This piece closes a toy's steering turret from below and keeps its drive axle in place. Take the turret's axis and the floor as datum: the upper housing ends at z 4.6 with an 18.6 mm radius, and offers fixing bosses at x ±11.5, z 6.5. The greased 2 mm axle lies along y at z 9.5 under half bearings from 7.3 to 9.1 mm off the middle; it carries a 13.2 mm gear within 4.5 mm of the middle, and two wheels, each with a 16 mm flange from y 9.3 to 10.3 mm and a 19 mm tyre between y 10.3 and 13.3 mm that must reach the floor. The toy's weight presses the axle upward, away from this piece. The toy may pitch 8° on a hard indoor floor, and the turret mustn't drag. Yearly need: 100,000.

Little height is left between gear and floor: the gear's lowest point is at z 2.9. The cover is 1.2 mm thick with its underside at z 1.4, which leaves 0.3 mm below the gear.

A flat disc at that height would touch the floor early when the toy pitches. The underside is therefore flat only to a radius of 7 mm and then rises to 3.4 mm at 18.5 mm. The rim clears up to atan(3.4/18.5) = 10.4° and the edge of the flat up to 11.3°.

Two lugs close the lower halves of the axle's bearings. They only stop it from dropping out, since the weight pushes it the other way. Acetal serves as the bearing surface, and the piece comes from a simple open-and-shut injection mould. Two windows, 17.2 mm long, let the wheels through, and the screw heads seat at z 5.2 in wells, out of reach of the floor.

The part in build123d (millimetres):

```python
"""Turret cover."""

import cmath
import math
from build123d import *

DRAFT = 0.7
CLEAR = 2.6
SHAFT_RUN = 2.15
DRIVE_D = 19
DRIVE_Y = 9.3
COVER_SCREW_X = 11.5
COVER_FLAT, COVER_RIM, COVER_T = (7, 1.4), (18.5, 3.4), 1.2  # radius and height above the ground


def spot(axis, p, level):
    return Vector({"x": (level, p.real, p.imag), "y": (p.real, level, p.imag), "z": (p.real, p.imag, level)}[axis])


def loop(axis, outline, level, inset=0.0):
    """An outline as a wire across the axis, drawn in by inset."""
    points = [complex(*p[:2]) for p in outline]
    sense = math.copysign(1, sum((a.conjugate() * b).imag for a, b in zip(points, points[1:] + points[:1])))
    corners = []
    for k, p in enumerate(points):
        u, v = (d / abs(d) for d in (p - points[k - 1], points[(k + 1) % len(points)] - p))
        bend = cmath.phase(v / u)
        p += inset * sense * 1j * (u + v) / (1 + math.cos(bend))
        if len(outline[k]) > 2:
            r = max(outline[k][2] - inset * sense * math.copysign(1, bend), 0.2)
            reach = r * math.tan(abs(bend) / 2)
            corners.append([p - u * reach, p + (v - u) / abs(v - u) * (r / math.cos(bend / 2) - r), p + v * reach])
        else:
            corners.append([p])
    edges = []
    for here, following in zip(corners, corners[1:] + corners[:1]):
        if len(here) == 3:
            edges.append(Edge.make_three_point_arc(*(spot(axis, p, level) for p in here)))
        edges.append(Edge.make_line(spot(axis, here[-1], level), spot(axis, following[0], level)))
    return Wire(edges)


def lofted(axis, *sections, ruled=True):
    """A solid through sections (level, outline) or (level, outline, inset)."""
    return Solid.make_loft([loop(axis, outline, level, *inset) for level, outline, *inset in sections], ruled)


def lean(length, angle=DRAFT):
    return abs(length) * math.tan(math.radians(angle))


def prism(axis, outline, a, b, draft=0.0, inset=0.0, bevel=0.0):
    """An outline drawn from a to b along the axis; draft (degrees) or bevel (mm) narrows it toward b."""
    if not draft and not bevel:
        return Solid.extrude(Face(loop(axis, outline, a, inset)), spot(axis, 0j, b - a))
    return lofted(axis, (a, outline, inset), (b, outline, inset + bevel + lean(b - a, draft)))


def turned(axis, at, profile):
    """A profile of (radius, level) revolved about the axis through at."""
    centre = complex(*at[:2])
    section = Face(Wire.make_polygon([spot(axis, centre + r, level) for r, level in profile]))
    return Solid.revolve(section, 360, Axis(spot(axis, centre, 0), spot(axis, 0j, 1)))


def rod(axis, at, d, a, b, draft=0.0, bevel=0.0):
    """A cylinder of diameter d at a; draft or bevel narrows it toward b."""
    return turned(axis, at, [(0, a), (d / 2, a), (d / 2 - bevel - lean(b - a, draft), b), (0, b)])


def rect(u0, u1, v0, v1, r=0):
    return [(u, v, r) if r else (u, v) for u, v in ((u0, v0), (u1, v0), (u1, v1), (u0, v1))]


def slab(x0, x1, y0, y1, z0, z1):
    return prism("z", rect(x0, x1, y0, y1), z0, z1)


def solids(shapes):
    return [s for shape in shapes for s in (solids(shape) if isinstance(shape, list) else shape.solids())]


def both(*shapes):
    """The features and their mirror images on the left side."""
    return [s for shape in solids(shapes) for s in (shape, shape.mirror(Plane.XZ))]


def join(*shapes):
    add(solids(shapes))


def cut(*shapes):
    add(solids(shapes), mode=Mode.SUBTRACT)


AXLE_Z = DRIVE_D / 2


def dish(lift=0.0):
    """All that lies above the cover's underside, raised by lift."""
    (flat, low), (rim, high) = COVER_FLAT, COVER_RIM
    return turned("z", (0, 0), [(0, low + lift), (flat, low + lift), (rim - 1.3 * lift, high + lift), (rim + 1, high + lift), (rim + 1, 20), (0, 20)])


screws = [(s * COVER_SCREW_X, 0) for s in (1, -1)]
with BuildPart() as cover:
    join(rod("z", (0, 0), 2 * COVER_RIM[0], 0, COVER_RIM[1] + COVER_T).cut(dish(COVER_T)))
    join(both(prism("z", rect(-4, 4, 7.3, 8.9), 2, AXLE_Z, 0.6)), [rod("z", p, 7.6, 2, 6.5, 2) for p in screws])
    add(dish(), mode=Mode.INTERSECT)
    cut(both(slab(-8.6, 8.6, DRIVE_Y - 0.3, DRIVE_Y + 4.4, 1, 5)), rod("y", (0, AXLE_Z), SHAFT_RUN, -10, 10))
    cut([[rod("z", p, 5.2, 1, 5.2, 2), rod("z", p, CLEAR, 5, 7)] for p in screws])

result = cover.part
```
